- Purpose: carry a belt idler in a pool cleaner, and let the assembler set the belt's tension by hand and lock it.
- Datum: axis of a fixed post, X 0 at its foot, outward.
- Post: ABS, 11.6 mm across with 0.6 degrees of draft, 19 mm long. It is bored for one 4.2 x 19 thread-forming screw. Round its foot, 24 radial V ribs stand 0.6 mm high, out to a radius of 7.9 mm.
- Idler: acetal, bore 20.3 mm, 18.6 mm long, turning freely from X 0.4 to X 19.
- The idler's axis must shift at least 3.5 mm in all.
- Load: 97 N from the belt, 195 N at a jam.
- Room: outward to X 24 under the screw's head.
- Wet, no grease. 80,000 a year.

Turning an off-centre sleeve on the post moves the idler without slots or sliding blocks. Its journal lies 2 mm off the post's axis, so half a turn shifts the idler by 4 mm.

I mould it in ABS, a different plastic from the acetal that runs on it. The journal is a true 20 mm cylinder without draft, formed by two slides whose seam lies off the line of the belt's push. At 195 N the pressure on it is about 0.5 MPa.

A hexagon 24 mm across flats takes a spanner and also keeps the idler on. V grooves in the foot match the post's ribs and lock the setting every 15 degrees. The bore is 0.4 mm deeper than the post, so the screw presses the grooves together and not the post's end.

The thin side keeps about 2 mm of wall. A slot cores the middle of the thick side, but alone it is not enough: on either side of it up to 5.4 mm of solid ABS is left, and the journal sinks there. So there is one more slot on each side, as deep as the first and 1.5 mm wide at its mouth, midway in the wall, from 40 to 70 degrees round the post from the first one's middle. That leaves about 4.2 mm at the thickest, and at least 1.6 mm of wall between these two slots and the bore or the journal.

The part in CadQuery (millimetres):

```python
"""Idler eccentric. Turned with a spanner until the belt is tight; its screw then locks its grooves on the post's ribs.
Drawn along Z, which is the brief's X: the post's foot, X 0, lies at z = 179.6."""

import math
import cadquery as cq

DRAFT, FINE_DRAFT = 1, 0.6
WALL = 3
SCREW_CLEAR = 4.6
ECCENTRIC = 2
ECCENTRIC_D = 20
ECCENTRIC_AF = 24
ECCENTRIC_HEAD = 3.5
SERRATIONS = 24
POST_D, POST_X, POST_END = 11.6, 179.6, 199
TOP = POST_END + ECCENTRIC_HEAD


def tan(degrees):
    return math.tan(math.radians(degrees))


def pocket(w, h, r, x):
    """A pocket from the top: w by h with corners r there, narrower by its draft at its floor."""
    outline = cq.Sketch().rect(w, h).vertices().fillet(r)
    return (
        cq.Workplane("XY", origin=(x, 0, TOP))
        .placeSketch(outline)
        .extrude(POST_X + WALL - TOP, taper=FINE_DRAFT)
    )


def serrations(grow=0):
    """A ring of V ribs round the foot of an idler's post."""
    rib = (
        cq.Workplane("YZ", origin=(POST_D / 2 - 0.2, 0, 0))
        .polyline([(-0.6 - grow, POST_X), (0.6 + grow, POST_X), (0, POST_X + 0.6 + grow)])
        .close()
        .extrude(2.3 + 4 * grow)
        .val()
    )
    return cq.Workplane("XY").polarArray(0, 0, 360, SERRATIONS).eachpoint(lambda loc: rib.moved(loc))


journal = (
    cq.Workplane("XY", origin=(ECCENTRIC, 0, POST_X))
    .circle(ECCENTRIC_D / 2)
    .extrude(POST_END - POST_X)
)
head = (
    cq.Workplane("XY", origin=(ECCENTRIC, 0, POST_END))
    .polygon(6, ECCENTRIC_AF / math.cos(math.radians(30)))
    .extrude(ECCENTRIC_HEAD, taper=FINE_DRAFT)
)

# The post's bore and the screw's hole
bore_r = (POST_D + 0.2) / 2
screw_r = (SCREW_CLEAR + 0.1) / 2
bore = (
    cq.Workplane("XZ")
    .polyline([
        (0, POST_X),
        (bore_r, POST_X),
        (bore_r - (POST_END - POST_X) * tan(FINE_DRAFT), POST_END),
        (screw_r - ECCENTRIC_HEAD * tan(DRAFT), POST_END),
        (screw_r, TOP),
        (0, TOP),
    ])
    .close()
    .revolve(360, (0, 0, 0), (0, 1, 0))
)

eccentric = journal.union(head).cut(bore)
eccentric = eccentric.cut(pocket(2.4, 8, 1, POST_D / 2 + 3))  # cores its thick side
for side in (-1, 1):  # and on either side, midway between bore and journal
    eccentric = eccentric.cut(
        pocket(1.5, 4.4, 0.5, 7.7)
        .rotate((0, 0, 0), (0, 0, 1), side * 61)
        .translate((ECCENTRIC / 2, 0, 0))
    )
eccentric = eccentric.cut(serrations(0.08))

result = eccentric
```
